Lower half of a drone's computer case. Datum: centre of the joint with the lid, nose to −y, left +x, millimetres.

The lid's outline is 70 x 92; its 2.2 mm thread-forming screws come down at (±38, −8). A 63 x 88 board lies with its underside in the joint plane, centred at x = 1.5. Similar screws hold it at (−26.5, −40.3), (29.5, −40.3) and at x = −13.75 and 16.75, y = 8.75 and 39.25, reaching up to 5.3 deep. Four rubber mounts at (±29, ±54) have 7 mm necks that grip 1.7 mm. The deck lies 14.5 below the joint; screw heads stand 1.65 above it at (±29, −26) and (±29, 34).

Plugs enter at the front, x 9 to 20; left, y 9 to 31; and right, y 22 to 34, where the socket hangs 4.4 below the board. The left wall is also open at y −17 to −12.5, to 1 below the joint.

The full case weighs 135 g and sees 20 g in landings. Sun, 0 to 40 °C. 2,000 a year.

Sunlight and the many bosses point to moulded ASA. The tray is 10.5 mm deep with 1.5 mm walls and 1 degree of draft, and stays 4 mm above the deck, 2.35 mm above its screw heads.

Six bosses, about 4.8 mm across at the top, carry the board in the joint plane. Their 1.8 mm pilots go 8.5 mm deep, so no screw bottoms, and 0.5 mm fillets ease their roots.

The mounts hold four ears, 1.7 mm thick to suit their grooves. A 20 g landing puts 6.6 N on each: 6.6 x 8 mm / (12 x 1.7² / 6) = 9 MPa at the wall, low for ASA. The lid's screws go into two outside lugs, each on a gusset, which keeps them off the board.

The openings are notches from the joint downward with drafted sides, so the mould needs no side cores. The one on the right is 8 mm deep for the hanging socket and its plug.

CAD program (CadQuery, mm):

```python
"""Case base."""

import math
import cadquery as cq

SIDES = (-1, 1)
QUADRANTS = [(sx, sy) for sy in SIDES for sx in SIDES]
DRAFT = 1
CASE = (70, 92)
WALL = 1.5
BASE_H = 10.5
CASE_FRONT_R, CASE_REAR_R = 2.5, 6
DAMPER_X, DAMPER_Y, DAMPER_NECK_D, EAR_D, EAR_T = 29, 54, 7, 15.5, 1.7
LUG, LUG_D, LUG_H = (38, -8), 5.4, 6
PILOT_D, BOSS_D = 1.8, 4.8  # for 2.2 mm thread-forming screws
BASE_NOTCHES = [("front", 9, 20, -1.5), ("left", 9, 31, -2.4), ("left", -17, -12.5, -1), ("right", 21.5, 34.5, -8)]
COMPUTER_X = 1.5
CONTROLLER_Y = 24
STACK_PITCH = 30.5
STACK_HOLES = [(sx * STACK_PITCH / 2, CONTROLLER_Y + sy * STACK_PITCH / 2) for sx, sy in QUADRANTS]
COMPUTER_HOLES = [(sx * 28, -40.3) for sx in SIDES]


def pin(d, z0, z1, draft=DRAFT):
    """A drafted pin, d across at z0, that narrows toward z1."""
    height = abs(z1 - z0)
    end_r = d / 2 - height * math.tan(math.radians(draft))
    return cq.Solid.makeCone(d / 2, end_r, height, cq.Vector(0, 0, z0), cq.Vector(0, 0, 1 if z1 > z0 else -1))


def drafted(sketch, z0, z1, draft=DRAFT):
    """A prism from the sketch at z0 that narrows toward z1."""
    return cq.Workplane("XY", origin=(0, 0, z0)).placeSketch(sketch).extrude(z1 - z0, taper=draft)


def case_outline(inset=0):
    return (
        cq.Sketch()
        .rect(CASE[0] - 2 * inset, CASE[1] - 2 * inset)
        .vertices("<Y")
        .fillet(CASE_FRONT_R - inset)
        .reset()
        .vertices(">Y")
        .fillet(CASE_REAR_R - inset)
        .reset()
    )


def notch(wall, start, end, height, beyond=1, size=CASE):
    """An opening from the seam through one wall and beyond it, its sides drafted."""
    lean, out = abs(height) * math.tan(math.radians(3)), 1 if wall in ("front", "left") else -1
    plane, across = ("XZ", size[1]) if wall in ("front", "rear") else ("YZ", size[0])
    return (
        cq.Workplane(plane)
        .workplane(offset=out * (across / 2 - WALL - 0.6))
        .polyline([(start, 0), (end, 0), (end - lean, height), (start + lean, height)])
        .close()
        .extrude(out * (WALL + 0.6 + beyond))
    )


def placed(solid, points):
    """Copies of the solid at the points."""
    return cq.Workplane("XY").pushPoints(points).eachpoint(lambda loc: solid.moved(loc))


def boss_roots(body, z):
    """The circles where bosses meet the floor at z."""
    return body.edges("%CIRCLE").filter(
        lambda e: e.IsClosed() and abs(e.Center().z - z) < 0.01 and 2 < e.radius() < 10
    )


skin = drafted(case_outline(), 0, -BASE_H).faces("<Z").edges().fillet(2.1)
room = drafted(case_outline(WALL), 0, WALL - BASE_H).faces("<Z").edges().fillet(0.6)
lug, pilot = pin(LUG_D, 0, -LUG_H), pin(PILOT_D, 0, 0.5 - LUG_H, 0.5)
boss, deep_pilot = pin(BOSS_D + 0.3, 1 - BASE_H, 0), pin(PILOT_D, 0, 2 - BASE_H, 0.5)
lug_points = [(s * LUG[0], LUG[1]) for s in SIDES]
boss_points = [(COMPUTER_X + x, y) for x, y in COMPUTER_HOLES + STACK_HOLES]

# ears for the dampers
ears = (
    cq.Sketch()
    .rarray(2 * DAMPER_X, 2 * DAMPER_Y, 2, 2)
    .circle(EAR_D / 2)
    .reset()
    .rarray(2 * DAMPER_X - 2, DAMPER_Y + CASE[1] / 2 - 4, 2, 2)
    .rect(EAR_D - 3.5, DAMPER_Y - CASE[1] / 2 + 4)
    .reset()
    .clean()
    .rarray(2 * DAMPER_X, 2 * DAMPER_Y, 2, 2)
    .circle(DAMPER_NECK_D / 2, mode="s")
    .reset()
)
base = skin.union(cq.Workplane("XY").placeSketch(ears).extrude(-EAR_T))

# lugs for the lid, each on a gusset
base = base.union(placed(lug, lug_points))
for s in SIDES:
    gusset = (
        cq.Workplane("XZ", origin=(0, LUG[1], 0))
        .polyline([
            (s * (LUG[0] - 1.4), 0),
            (s * (LUG[0] - 1.4), -LUG_H),
            (s * (CASE[0] / 2 - 1), -LUG_H - 2),
            (s * (CASE[0] / 2 - 1), 0),
        ])
        .close()
        .extrude(1.4, both=True)
    )
    base = base.union(gusset)

base = base.cut(room)
for n in BASE_NOTCHES:
    base = base.cut(notch(*n))

base = base.union(placed(boss, boss_points)).cut(placed(deep_pilot, boss_points))
base = boss_roots(base, WALL - BASE_H).fillet(0.5)
base = base.cut(placed(pilot, lug_points))

result = base
```
